- Lines the recess in a cabinet's sloping front where a glass vacuum chamber stands, and keeps hands from the electrics behind.
- Datum: chamber axis, z 0 at the deck below it.
- Chamber: 124 mm across, 187 mm high, lifted straight up by hand.
- Deck: x −104 to 104, back to y 117; the alcove is fixed to it.
- The cabinet's front face crosses z 0 at y −13 and leans back at 60° from horizontal.
- Left: M5 nuts in the cabinet's side at x −114.5, z 37 and 163. Right: the control panel starts at x 103.5, with M5 screws at x 110, same heights; its face is 2 mm below the slope.
- Pump and filter start at y 121.
- The cover's top closes over it at z 215.
- On the rear wall: a bracket, M3 at (x −17, z 26.5 and 11), and an 88 mm shelf at z 176.
- 100 yearly.

Hands must get round the glass, yet the pump stands close behind. Three walls of 1.5 mm steel leave 200 mm between the sides. That gives 35 mm or more beside the chamber and 52 mm behind it, and still clears the pump by 5 mm or more.

The side walls are cut to the 60° slope and end in flanges. The left flange turns outward over the cabinet's nuts, and two screws hold it there. The right flange lies one sheet deeper, behind the control panel, and carries pressed-in nuts for the panel's edge. The left flange and the panel therefore finish flush, 2 mm below the slope.

The rear wall rises above the sides towards the cover and closes off the electrics. Laser and press brake suit the sloping cuts without tooling. The alcove is welded to the deck, and both are then powder coated.

CAD program (FreeCAD, mm):

```python
"""Alcove.

x 0 is the cabinet's middle, y 0 the lower edge of its sloping front, and z 0 the bench.
The brief's datum, the chamber's axis at the deck, is at (-121, 21, 86).
"""

from math import cos, radians, sin, sqrt
import FreeCAD as App
import Part
from FreeCAD import Vector

T = 1.5
BEND = 1.5
SEAM = 0.3
OPENING = 482.6
SLOPE = 60
FACE = 266
NOSE = (0, 72)
BROW = (FACE * cos(radians(SLOPE)), NOSE[1] + FACE * sin(radians(SLOPE)))
SKIN = OPENING / 2 - SEAM
CORNER = BEND + T
CLEAR, CLINCH_HOLE = {3: 3.4, 4: 4.5, 5: 5.5, 6: 6.6}, 6.4
RAIL_X = 235.5
RAIL_LIP = 8
RAIL_HOLES = 146
PANEL_LOW = 21
PANEL_HIGH = 245
RECESS = 2
MID_SCREW_X = -11
PANEL_MID = (PANEL_LOW + PANEL_HIGH) / 2
AXIS_X = -121
PLINTH_W = 208
DECK = 86
LEFT = AXIS_X - PLINTH_W / 2
WALL, ALCOVE_RIGHT, ALCOVE_TOP = 135, -22, 286
WALL_SLOT, WALL_HOLES = (-73, 233), [(-156, 267), (-156, 274)]
CLIP_AT = (-124, WALL, 106)
CLIP_HOLES = [(-14, 6.5), (-14, -9)]
FRONT = App.Placement(Vector(0, *NOSE), App.Rotation(Vector(1, 0, 0), SLOPE))


def block(x0, x1, y0, y1, z0, z1):
    return Part.makeBox(x1 - x0, y1 - y0, z1 - z0, Vector(x0, y0, z0))


def folded(placement, points, length):
    """A bent strip: the points run along one face, and the metal lies to their left.

    Every bend is a square turn to the left.
    """
    face = [Vector(x, y, 0) for x, y in points]
    ways = [(b - a).normalize() for a, b in zip(face, face[1:])]
    first = face[0] + Vector(0, 0, T).cross(ways[0])
    last = face[-1] + Vector(0, 0, T).cross(ways[-1])
    sides = []
    for start, end, radius in ((face[0], face[-1], CORNER), (first, last, BEND)):
        side = []
        for corner, a, b in zip(face[1:], ways, ways[1:]):
            centre = corner + (b - a) * CORNER
            p = centre - b * radius
            middle = centre + (a - b) * (radius / sqrt(2))
            q = centre + a * radius
            side += [Part.makeLine(start, p), Part.Arc(p, middle, q).toShape()]
            start = q
        side.append(Part.makeLine(start, end))
        sides.append(side)
    outer, inner = sides
    section = Part.Wire(
        outer + [Part.makeLine(face[-1], last)] + inner[::-1] + [Part.makeLine(first, face[0])]
    )
    return Part.Face(section).extrude(Vector(0, 0, length)).transformed(placement.toMatrix())


across = FRONT * App.Placement(Vector(0, PANEL_HIGH - SEAM, 0), App.Rotation(Vector(1, 0, 0), 90))
length = PANEL_HIGH - PANEL_LOW - 2 * SEAM

alcove = folded(
    App.Placement(Vector(0, 0, DECK), App.Rotation()),
    [(ALCOVE_RIGHT, 0), (ALCOVE_RIGHT, WALL + T), (LEFT, WALL + T), (LEFT, 0)],
    ALCOVE_TOP - DECK,
)
for cutter in (
    block(LEFT - T, AXIS_X, 0, FACE, -RECESS - CORNER, FACE),
    block(AXIS_X, 0, 0, FACE, -RECESS - T - CORNER, FACE),
):
    alcove = alcove.cut(cutter.transformed(FRONT.toMatrix()))

left_flange = folded(
    across,
    [(LEFT + T, -RECESS - CORNER - 0.5), (LEFT + T, -RECESS), (-SKIN, -RECESS)],
    length,
)
right_flange = folded(
    across,
    [
        (MID_SCREW_X + RAIL_LIP, -RECESS - T),
        (ALCOVE_RIGHT - T, -RECESS - T),
        (ALCOVE_RIGHT - T, -RECESS - T - CORNER - 0.5),
    ],
    length,
)
back = block(LEFT + CORNER, ALCOVE_RIGHT - CORNER, WALL, WALL + T, DECK, BROW[1] - 2 * CORNER)
alcove = alcove.multiFuse([left_flange, right_flange, back]).removeSplitter()

holes = []
for x, d in ((-RAIL_X, CLEAR[5]), (MID_SCREW_X, CLINCH_HOLE)):
    for y in (PANEL_MID - RAIL_HOLES / 2, PANEL_MID + RAIL_HOLES / 2):
        hole = Part.makeCylinder(d / 2, RECESS + 2 * T, Vector(x, y, -RECESS - 2 * T))
        holes.append(hole.transformed(FRONT.toMatrix()))

for x, z in WALL_HOLES + [(CLIP_AT[0] + x, CLIP_AT[2] + z) for x, z in CLIP_HOLES]:
    holes.append(Part.makeCylinder(CLEAR[3] / 2, T, Vector(x, WALL, z), Vector(0, 1, 0)))

x, z = WALL_SLOT
r = 3 / 2
low, high = z - 40 / 2 + r, z + 40 / 2 - r
slot = Part.Wire([
    Part.makeLine(Vector(x + r, WALL, low), Vector(x + r, WALL, high)),
    Part.Arc(Vector(x + r, WALL, high), Vector(x, WALL, high + r), Vector(x - r, WALL, high)).toShape(),
    Part.makeLine(Vector(x - r, WALL, high), Vector(x - r, WALL, low)),
    Part.Arc(Vector(x - r, WALL, low), Vector(x, WALL, low - r), Vector(x + r, WALL, low)).toShape(),
])
holes.append(Part.Face(slot).extrude(Vector(0, T, 0)))

result = alcove.cut(holes)
Part.show(result)
```
